Please design the body of a small hand-winch gearbox that works inside a parasol mast, packed with grease for life.

Take the worm's axis, which runs level from side to side, and mid-width as datum. The worm is 41 mm over its threads and 33.8 long. The wheel's axis runs fore and aft, 36.8 mm below; the wheel is 44.5 mm in diameter with a 20 mm face, centred under the worm. Its 25 mm front journal runs in a bush with a 28 mm seat and a 35 x 1.5 flange, 10 mm long behind the flange. A back cover holds the rear bush and must be centred on the wheel. On the far side the worm's shaft has a bush with a 14 mm seat, 9 long behind a 20 x 1 flange. On the near side a bearing screws in, M30 x 1.5, until its inner end is flush with the inside of the wall; it holds a like bush, with the flange toward the worm. The worm needs 0.2 mm of end float between the flanges.

The body bears on a flat mast wall 23.5 mm ahead of the worm's axis. The chamber behind that wall is 81.5 deep and 61.6 wide. Worm thrust reaches 3.3 kN either way. 600 a year.

The inside can all be reached from the back or the sides, so the body is a block of 6061-T6 bar, 45 x 55 x 122 mm, pocketed from the back and bored for both shafts. It slides up the chamber with about 3 mm to spare on each side.

The worm's pocket is 36 mm wide and has two depths. Ahead of the worm it leaves only 2 mm of wall, enough to keep grease in. That deep part is just 35 high, so it stops above the wheel bush's flange, where 10.5 mm of wall remains to seat the bush.

Beside the worm the side walls are 9.5 mm thick. They take the worm's thrust, hold the 14 mm bush on the far side and carry the M30 thread on the near side. A 46 mm bore clears the wheel and also centres the cover's spigot, so both wheel bushes line up.

Four M5 threads take the cover. Four M6 threads, 13 deep in the front face, take screws through the mast wall.

The model, in FreeCAD:

```python
"""Gear housing."""

import FreeCAD as App
import Part
from FreeCAD import Vector
from math import atan, cos, degrees, radians

WEB_X = 15
WEB = 6
CRANK_X = -11.5
MODULE = 3
TEETH = 12
SHIFT = 0.4
WORM_D = 35
HELIX = degrees(atan(MODULE / WORM_D))
WHEEL_D = MODULE * TEETH / cos(radians(HELIX))
CENTRES = (WORM_D + WHEEL_D) / 2 + SHIFT * MODULE
HOUSING = (45, 55)
HOUSING_Z = (-84, 38)
HOUSING_X = WEB_X - WEB / 2 - HOUSING[0] - CRANK_X
WORM_ROOM, WHEEL_ROOM, WORM_POCKETS = 18, 46, ((13, 44), (21.5, 35))  # half its length; the bore; floor and height of each step
HOUSING_SCREWS, COVER_SCREWS = [(y, z) for z in (30, -76) for y in (10.5, -10.5)], [(y, z) for z in (30, -70) for y in (20, -20)]
GEAR_BUSH = (12, 14, 20, 1, 10)
WHEEL_BUSH = (25, 28, 35, 1.5, 11.5)


def cross_holes(d, *places):
    """Through holes along y, at (x, z)."""
    return [Part.makeCylinder(d / 2, 200, Vector(x, -100, z), Vector(0, 1, 0)) for x, z in places]


def end_holes(d, x0, x1, *places):
    """Holes along x from x0 to x1, at (y, z)."""
    return [Part.makeCylinder(d / 2, x1 - x0, Vector(x0, y, z), Vector(1, 0, 0)) for y, z in places]


depth, width = HOUSING
housing = Part.makeBox(
    depth, width, HOUSING_Z[1] - HOUSING_Z[0], Vector(HOUSING_X, -width / 2, HOUSING_Z[0])
)
for floor, height in WORM_POCKETS:
    pocket = Part.makeBox(
        depth, 2 * WORM_ROOM, height, Vector(floor - depth, -WORM_ROOM, -height / 2)
    )
    along_x = [e for e in pocket.Edges if abs(e.tangentAt(e.FirstParameter).x) > 0.9]
    housing = housing.cut(pocket.makeFillet(6.5, along_x))

housing = (
    housing
    .cut(end_holes(WHEEL_ROOM, HOUSING_X, WORM_POCKETS[0][0], (0, -CENTRES)))
    .cut(end_holes(WHEEL_BUSH[1], 0, depth, (0, -CENTRES)))
    .cut(cross_holes(GEAR_BUSH[1], (0, 0)))
    .cut(Part.makeCylinder(15, width / 2, Vector(0, 0, 0), Vector(0, -1, 0)))  # M30 x 1.5
    .cut(end_holes(5, HOUSING_X, HOUSING_X + 13, *COVER_SCREWS))
    .cut(end_holes(6, HOUSING_X + depth - 13, HOUSING_X + depth, *HOUSING_SCREWS))
)

result = housing.removeSplitter()
Part.show(result)
```
